Rotor blades lie on padded rests while a robot inspects them, and this is the upright of such a rest. Datum: the floor under the post's axis. It stands on a steel foot plate, 12 mm thick and 260 square. On top lies a crossbar of steel box section, 120 wide and 950 long, whose underside is 867 mm up; its longer end reaches 490 mm from the axis. Two steel gussets on the foot plate rise against opposite faces of the post, 100 mm apart. Half of an 11 kg blade hardly counts, but technicians lean on the crossbar's end with up to 500 N, and the blade should then move by less than half a millimetre. Indoors. Forty a year.

Stiffness rules here, not strength. Leaning on the crossbar's end bends the post with 500 x 0.49 = 245 N m over its whole length of 867 − 12 = 855 mm.

The gussets ask for 100 mm one way, and a square tube of 100 x 100 x 4 gives the same stiffness the other way. Its second moment is 2.26 million mm⁴, so its top tilts by 0.44 mrad and the crossbar's end sinks by about 0.2 mm from that. A 60 mm tube of the same wall would give five times as much. The stress is only about 6 MPa.

The 100 mm width also leaves 10 mm of the crossbar on each side. Only 2 mm of that is flat before the crossbar's 8 mm corner begins, but a 4 mm fillet weld still fits: where it ends, the corner has curved up by only 0.3 mm.

The post is S235 tube, sawn square at both ends and welded to its neighbours. It needs no holes, and the saw cut is all the work there is.

The part in CadQuery (millimetres):

```python
"""Rest post. z = 0 is its lower end, on top of the foot plate and 12 above the floor."""

import cadquery as cq

POST = (100, 100, 4, 8)
STAND = (260, 12)
REST = (120, 60, 4, 8)
REST_WOOD = 18
REST_PAD = 25
BLADE_Z = 970
REST_Z = BLADE_Z - REST_PAD - REST_WOOD - REST[1]


def hollow_section(wide, high, wall, corner, length):
    outer = cq.Workplane("XY").rect(wide, high).extrude(length).edges("|Z").fillet(corner)
    inner = (
        cq.Workplane("XY")
        .rect(wide - 2 * wall, high - 2 * wall)
        .extrude(length)
        .edges("|Z")
        .fillet(corner - wall)
    )
    return outer.cut(inner)


long = REST_Z - STAND[1]

tube = hollow_section(*POST, length=long)

result = tube
```
